- Holds a 2.4 kg battery down on the removable hatch of a small wheeled robot. Two straps share the work.
- Datum: the hatch's top face, at the middle of the battery's length.
- Battery: 160 mm long, 66 mm high. The strap crosses it lengthwise.
- Foam pads, 30 mm square and 3 mm thick, lie between strap and battery, centred 62.5 mm each side of the middle. They are to be squeezed by 1 mm.
- The hatch has a hole for an M4 screw 91 mm each side of the middle. Only its underside can be reached once the battery is in.
- Everything passes through an opening 201 mm long. A tray lies 71 mm above the hatch.
- Load: jolts of 3 g, about 35 N upward on each strap.
- Indoor, damp and cold. Six a year.

A hoop with two feet does this, and at six a year it is cut by laser and folded from 1.5 mm aluminium 5052, with no tooling.

The inside height is 66 + 3 - 1 = 68 mm, so closing the screws squeezes the foam by itself. The top comes to 69.5, under the tray at 71. Inside length is 161 mm, half a millimetre free at each end of the battery.

The feet turn outward, 15 mm long, and the strap ends up 197 mm long, which passes the 201 mm opening. Since the screws come from below, each foot has a 5.4 mm hole for a pressed-in M4 nut.

The pads sit near the legs, which keeps the bending small: 17.7 N x 18.8 mm over a section 30 wide gives 30 MPa. The 30 mm width also matches the pads.

The part in build123d (millimetres):

```python
"""Battery strap."""

from build123d import *

BATTERY = (116, 160, 66)
STRAP_W = 30
STRAP_T = 1.5
STRAP_FOOT = 15
FOAM_T = 3
FOAM_SQUEEZE = 1
CLINCH_HOLE = 5.4
DOWN = (Align.CENTER, Align.CENTER, Align.MAX)


def outline(points, plane=Plane.XY):
    """A sketch through the points; a corner with a third number is rounded by it."""
    with BuildSketch(plane) as sketch:
        with BuildLine():
            Polyline(*[p[:2] for p in points], close=True)
        make_face()
        for u, v, radius in (p for p in points if len(p) > 2):
            fillet(sketch.vertices().sort_by_distance((u, v, 0))[0], radius)
    return sketch.sketch


def both_sides(half):
    return half + [(-p[0], *p[1:]) for p in half[::-1]]


def prism(points, plane, depth, mode=Mode.ADD):
    extrude(outline(points, plane), depth, dir=plane.z_dir, mode=mode)


def bore(d, depth):
    Cylinder(d / 2, depth, align=DOWN, mode=Mode.SUBTRACT)


def after_bend(sheet, a, b, angle, t):
    """The axis of a bend of inside radius t on the edge a to b (the sheet lies on its left), and the plane beyond it, whose x runs from b to a."""
    start, end = sheet.from_local_coords(a), sheet.from_local_coords(b)
    axis = Axis(end + sheet.z_dir * (2 * t if angle > 0 else -t), start - end)
    return axis, Plane(Location(axis.position) * Location((0, 0, 0), axis.direction, angle) * Location(-axis.position) * Plane(end, start - end, sheet.z_dir).location)


def bend(sheet, a, b, angle, t):
    axis, beyond = after_bend(sheet, a, b, angle, t)
    edge = Face(Wire.make_polygon([sheet.from_local_coords((*p, z)) for p, z in ((a, 0), (b, 0), (b, t), (a, t))]))
    revolve(edge, axis if angle > 0 else axis.reverse(), abs(angle))
    return beyond


STRAP_HALF, STRAP_H = BATTERY[1] / 2 + 0.5, BATTERY[2] + FOAM_T - FOAM_SQUEEZE  # inside it
STRAP_SCREW_Y = STRAP_HALF + 2 * STRAP_T + STRAP_FOOT / 2

t, w, half, top = STRAP_T, STRAP_W / 2, STRAP_HALF - STRAP_T, Plane.XY.offset(STRAP_H)
with BuildPart() as strap:
    prism(both_sides([(w, -half), (w, half)]), top, t)
    for s in (-1, 1):
        leg, high = bend(top, (s * w, s * half), (-s * w, s * half), -90, t), STRAP_H - 3 * t
        prism([(0, 0), (STRAP_W, 0), (STRAP_W, high), (0, high)], leg, t)
        prism([(0, 0), (STRAP_W, 0), (STRAP_W, STRAP_FOOT, 3), (0, STRAP_FOOT, 3)], bend(leg, (STRAP_W, high), (0, high), 90, t), t)
    with Locations((0, -STRAP_SCREW_Y, t), (0, STRAP_SCREW_Y, t)):
        bore(CLINCH_HOLE, t)

result = strap.part
```
